Needed: 200,000 a year of a flat spacer for a brick-built walking robot. Eight in each robot raise the tops of its four towers, where the legs' upper pivots run. Two more fill the gap between the chassis rails.

- Below: four studs in a row, 8 mm apart, 4.8 mm across and 1.7 mm high.
- Above: the same four studs, for the next piece.
- One course is exactly 3.2 mm from bearing face to bearing face, because two of them set the pivot's height.
- Room: 32 x 8 mm between neighbours.
- Worst load: a jammed leg pulls at a pivot hole 8 mm from the plate's middle and 5.8 mm above its top, with 11 N, upward and outward at 52 degrees from level.
- Children press it on and prise it off by hand, many times.

Height and grip are what count here. At this number a two-part mould is the obvious route, and ABS gives walls that spring onto a stud and let go again.

The plate is 31.8 x 7.8 mm, so a row of neighbours keeps 0.2 mm of play. Its roof is 1.2 mm thick, which leaves a 2 mm hollow for the 1.7 mm studs. The side walls are 1.5 mm thick. Three round pins, 3.2 mm across, stand between the stud positions. Walls and pins each press 0.015 mm into a stud. The hollow is so shallow that I leave it without draft, and the grip is then the same over the stud's full height.

The jammed leg lifts with 11 x sin 52° = 9 N. Four studs at an estimated 3 N each hold 12 N in a straight pull. That margin is small: the pull is off centre, and the grip depends on the tool's accuracy, so it needs a test on first mouldings.

CAD program (FreeCAD, mm):

```python
"""Tower plate."""

import math
import FreeCAD as App
import Part
from FreeCAD import Vector

PITCH = 8
PLAY = 0.2  # every element is this much under the grid
PLATE_H = 3.2
STUD_D = 4.8
STUD_H = 1.7
CLUTCH = 0.015  # walls and tubes press this far into a stud, about 3 N a stud; brick tools hold 0.005
ROOF = 1.2
DRAFT = 0.5
TAPER = math.tan(math.radians(DRAFT))
LEAD_IN = 0.3


def grid(nx, ny=1):
    """Points on the pitch, centred on the origin."""
    return [((i - (nx - 1) / 2) * PITCH, (j - (ny - 1) / 2) * PITCH) for i in range(nx) for j in range(ny)]


def span(modules):
    return modules * PITCH - PLAY


def rectangle(length, width, z):
    x, y = length / 2, width / 2
    return Part.makePolygon([Vector(-x, -y, z), Vector(x, -y, z), Vector(x, y, z), Vector(-x, y, z), Vector(-x, -y, z)])


def stud():
    body = Part.makeCylinder(STUD_D / 2, STUD_H)
    top = max(body.Edges, key=lambda e: e.CenterOfMass.z)
    return body.makeChamfer(LEAD_IN, [top])


def stud_room(nx, depth):
    """The hollow under an element one stud wide, whose walls and pins grip the studs below."""
    reach = STUD_D / 2 - CLUTCH
    length, width = (nx - 1) * PITCH + 2 * reach, 2 * reach
    room = Part.makeBox(length, width, depth, Vector(-length / 2, -width / 2, 0))
    pins = [Part.makeCylinder(PITCH / 2 - reach, depth, Vector(x, y, 0)) for x, y in grid(nx - 1)]
    return room.cut(pins)


nx = 4
ny = 1
height = PLATE_H

inset = 2 * height * TAPER
plate = Part.makeLoft([rectangle(span(nx), span(ny), 0), rectangle(span(nx) - inset, span(ny) - inset, height)], True, True)
plate = plate.cut(stud_room(nx, height - ROOF))
studs = [stud().translated(Vector(x, y, height)) for x, y in grid(nx, ny)]

result = plate.multiFuse(studs).removeSplitter()
Part.show(result)
```
